- Base on which a drone's 4.7 kg battery is strapped, on top of a plastic tank.
- Datum: machine's centre, x rearwards; mm.
- Tank: four M4 threads at x -100 and 86, y ±89, on pads 2 above the tank's floor. Moulding shrinkage shifts them towards or away from the middle.
- Bay: 202 wide, front wall at x -127, open to the rear.
- Battery: x -120 to 109, 165 wide. It rests on two rubber strips, 10 wide and 1 thick, bonded at y ±71.
- Two hook-and-loop straps, 20 wide and 1.2 thick, at x -68 and 53. They pass round the battery and under this part, and must not be frayed.
- At full lift the battery presses with 153 N when the tank is empty, and with 96 N when it is full.
- Wet with pesticide; every gram counts.
- 3,000 a year.

Everything here lies in one plane, so a flat plate is enough. It is laser-cut from 2 mm 5052 aluminium, which needs no tool at 3,000 a year, and anodised against the spray.

The plate is 234 × 192 mm and leaves 5 mm to the bay's front and side walls. Its four fixing holes are slots, 9 × 4.5 mm, that point at the middle. They follow the tank's shrinkage, while the M4 heads stay outside the battery.

Strap slots, 22 × 4 mm, lie at the battery's flanks, y ±82. The straps run beneath in the 2 mm gap over the tank. Tumbling smooths the slots' edges so that they do not fray the webbing. A third pair lies midway, with a row of slots along the centre line.

Eighteen slanted slots, 58 × 6 mm, lighten the middle. They end short of the rubber strips, which keep a full bonding face.

The part in FreeCAD (millimetres):

```python
"""Battery tray."""

import math
import FreeCAD as App
import Part
from FreeCAD import Vector

TRAY_HOLES = [(x, y) for x in (-100, 86) for y in (-89, 89)]
TRAY_SLOT = (9, 4.5)
TRAY_T = 2
BATTERY_X = (-120, 109)
BATTERY_HALF = 82.5
STRAPS = (-68, 53)
STRAP_W = 20


def slot(x, y, length, width, angle=0):
    r = width / 2
    h = length / 2 - r
    a, b, c, d = Vector(-h, -r, 0), Vector(h, -r, 0), Vector(h, r, 0), Vector(-h, r, 0)
    wire = Part.Wire([
        Part.LineSegment(a, b).toShape(),
        Part.Arc(b, Vector(h + r, 0, 0), c).toShape(),
        Part.LineSegment(c, d).toShape(),
        Part.Arc(d, Vector(-h - r, 0, 0), a).toShape(),
    ])
    tool = Part.Face(wire).extrude(Vector(0, 0, TRAY_T + 2))
    tool.Placement = App.Placement(Vector(x, y, -1), App.Rotation(Vector(0, 0, 1), angle))
    return tool


middle = sum(STRAPS) / 2
x0, x1 = BATTERY_X[0] - 2, BATTERY_X[1] + 3
tray = Part.makeBox(x1 - x0, 192, TRAY_T, Vector(x0, -96, 0))
tray = tray.makeFillet(14, [e for e in tray.Edges if e.BoundBox.ZLength > TRAY_T / 2])

slots = []
for x, y in TRAY_HOLES:  # slots toward the middle follow the tank's shrinkage
    slots.append(slot(x, y, *TRAY_SLOT, angle=math.degrees(math.atan2(y, x - middle))))
for x in (*STRAPS, middle):
    slots.append(slot(x, 0, STRAP_W + 10, 4))
    for s in (-1, 1):
        slots.append(slot(x, s * (BATTERY_HALF - 0.5), STRAP_W + 2, 4))
for s in (-1, 1):  # herringbone of lightening slots
    for k in range(9):
        slots.append(slot(-84 + 20 * k, s * 38, 58, 6, s * 55))

result = tray.cut(slots)
Part.show(result)
```
